This cap shuts the aft end of a dry hull at 50 m (0.5 MPa), carries a flooded stern shell, and leads 104 W of heat into the sea. Measure from the hull tube's end face, x forward into the tube, y to port, z up from the axis. The tube is 165.1 mm outside; its bore is 159.9 mm to x 11, then 159.3 mm from x 12.2 to 38. The shell starts at x -23, with a 159.6 mm bore 18 mm deep. Each has six M4 screw holes at 60 degrees, the first at the top, at x 8 and x -31. An electronics shelf bolts to the dry face at y ±22 and ±50, z 20, and an M4 earth lug at y -47, z 38. M10 fittings pass at (±24, -48), (52, -22) and (0, 0), an M20 gland at (0, 50). Two M5 screws from below, at x -11.5, y ±10, hold a cradle. The cap must lever out by hand. One a year.

Seals, spigots and shoulder must share one axis, so it is turned from 6061-T6 bar, which also conducts the heat, and anodised. That film insulates, so the earth lug's seat is scraped bare, or the lug would not earth the hull; so is the seat of one screw at each joint, to bond tube and shell. The wall is 11 mm thick. As a plate of 75 mm radius it sees only 1.24 x 0.5 x (75/11)² = 29 MPa; the thickness is there for the shelf's M4 holes, which stay blind at 8.2 mm deep, and to spread the heat.

Two grooves of 155.2 mm hold O-rings of 2.5 mm cord. The nose runs 12.1 mm past them, so its tip is entering the tube's seat, and centres the cap, as the first O-ring reaches the mouth. The six screws into the tube end blind in the wall's rim, outside the seals.

A ring 23 mm wide separates tube and shell. It takes the cradle's M5 threads from below, each behind a 9 mm spot face that gives a flat seat on the round skin. Two notches, 2.5 mm deep in the shoulder, take a lever.

The part in FreeCAD (millimetres):

```python
"""Aft cap."""

import math
import FreeCAD as App
import Part
from FreeCAD import Vector

HULL_D = 165.1
HULL_R = HULL_D / 2
BORE_R, RELIEF_R, MOUTH_R = 79.65, 79.95, 79.8  # the pressure tube's honed seal seats and their relief at the screw holes; and the mouths of the shells
FIT = 0.1
SPIGOT_R, LAND_R, STEP_R = BORE_R - FIT, RELIEF_R - FIT, MOUTH_R - FIT
RING_L = 23
SHELL_SPIGOT_L, SEAL_SPIGOT_L = 16, 36  # the long nose is in its seat, and centres the cap, before an O-ring reaches the tube
RELIEF_L = 11
EDGE = 0.5
SCREW_INSET = 8
SCREW_ANGLES = [0, 60, 120, 180, 240, 300]  # from the top toward port
PITCH = {3: 0.5, 4: 0.7, 5: 0.8, 6: 1}
WET_R, DRY_R = 75, 75.5
WALL_FROM, WALL_TO = 2, 13
GROOVES, GROOVE_W, GROOVE_R = (14, 20.5), 3.4, 77.6  # for O-ring 150 x 2.5, stretched 3.5% and squeezed 16%
PRY_D, PRY_R, PRY_L = 14.3, 80, 2.5  # notches at port and starboard, to lever the cap out
RADIAL_THREAD, RADIAL_DRILL = 8.5, 10
PORT_D, TETHER_PORT_D = 10.2, 20.5  # for M10 sockets and the M20 penetrator
LOW_PORT, SIDE_PORT, TETHER_PORT = (24, -48), (52, -22), (0, 50)
EARTH_STUD = (-47, 38)
FOOT_SCREWS = [(y, 20) for y in (-50, -22, 22, 50)]
FOOT_THREAD, FOOT_DRILL = 7.1, 8.2
REAR_BOLT_Y = 10
SPOT_D = 9
REAR_SPOT = 1.4
SIDES = (1, -1)


def radial(x, angle, r=HULL_R):
    """A place on the hull's skin: its point, and the direction outward."""
    out = Vector(0, math.sin(math.radians(angle)), math.cos(math.radians(angle)))
    return Vector(x, 0, 0) + out * r, out


def axial(x, y, z, way=1):
    return Vector(x, y, z), Vector(way, 0, 0)


def both(y, z):
    return [(y, z), (-y, z)]


def drilled(place, d, depth, lead=0.0):
    """The cutter of a hole down from a place, begun lead above it."""
    point, out = place
    return Part.makeCylinder(d / 2, depth + lead, point + out * lead, out * -1)


def tapped(place, m, thread, depth, lead=0.0):
    return [drilled(place, m, thread, lead), drilled(place, m - PITCH[m], depth)]


CAP_BACK = -RING_L - SHELL_SPIGOT_L
AFT_PORTS = [*both(*LOW_PORT), SIDE_PORT, (0, 0)]
REAR_BOLT_X = -RING_L / 2
REAR_SPOTS = [(Vector(REAR_BOLT_X, s * REAR_BOLT_Y, REAR_SPOT - HULL_R), Vector(0, 0, -1)) for s in SIDES]
CAP_TAIL = [(CAP_BACK, STEP_R - EDGE), (CAP_BACK + EDGE, STEP_R), (-RING_L, STEP_R), (-RING_L, HULL_R)]
CAP_STEP = [(0, LAND_R), (RELIEF_L - EDGE, LAND_R), (RELIEF_L - EDGE + LAND_R - SPIGOT_R, SPIGOT_R)]
CAP_NOSE = [(SEAL_SPIGOT_L - 1, SPIGOT_R), (SEAL_SPIGOT_L, SPIGOT_R - 1)]


def cap_blank():
    """A joint ring with its bulkhead: x = 0 at the pressure tube's end, the dry side toward +x."""
    grooves = [p for x in GROOVES for p in ((x, SPIGOT_R), (x, GROOVE_R), (x + GROOVE_W, GROOVE_R), (x + GROOVE_W, SPIGOT_R))]
    outline = [(CAP_BACK, WET_R), *CAP_TAIL, (0, HULL_R), *CAP_STEP, *grooves,
               *CAP_NOSE, (SEAL_SPIGOT_L, DRY_R), (WALL_TO, DRY_R), (WALL_TO, 0), (WALL_FROM, 0), (WALL_FROM, WET_R)]
    points = [Vector(x, r, 0) for x, r in outline]
    profile = Part.Face(Part.makePolygon(points + points[:1]))
    blank = profile.revolve(Vector(0, 0, 0), Vector(1, 0, 0), 360)
    holes = []
    for a in SCREW_ANGLES:
        holes += tapped(radial(SCREW_INSET, a, LAND_R), 4, RADIAL_THREAD, RADIAL_DRILL, 1)
        holes.append(drilled(radial(-RING_L - SCREW_INSET, a, STEP_R), 4, STEP_R - WET_R + 1, 1))
    for s in SIDES:
        holes.append(drilled(axial(0, s * (PRY_R + PRY_D / 2), 0), PRY_D, PRY_L))
    for hole in holes:
        blank = blank.cut(hole)
    return blank


cap = cap_blank()
holes = [drilled(axial(WALL_TO, y, z), PORT_D, WALL_TO) for y, z in AFT_PORTS]
holes.append(drilled(axial(WALL_TO, *TETHER_PORT), TETHER_PORT_D, WALL_TO))
for y, z in (*FOOT_SCREWS, EARTH_STUD):
    holes += tapped(axial(WALL_TO, y, z), 4, FOOT_THREAD, FOOT_DRILL)
for spot in REAR_SPOTS:
    holes.append(drilled(spot, SPOT_D, 0, REAR_SPOT))
    holes.append(drilled(spot, 5, HULL_R - WET_R + 3))
for hole in holes:
    cap = cap.cut(hole)

result = cap.removeSplitter()
Part.show(result)
```
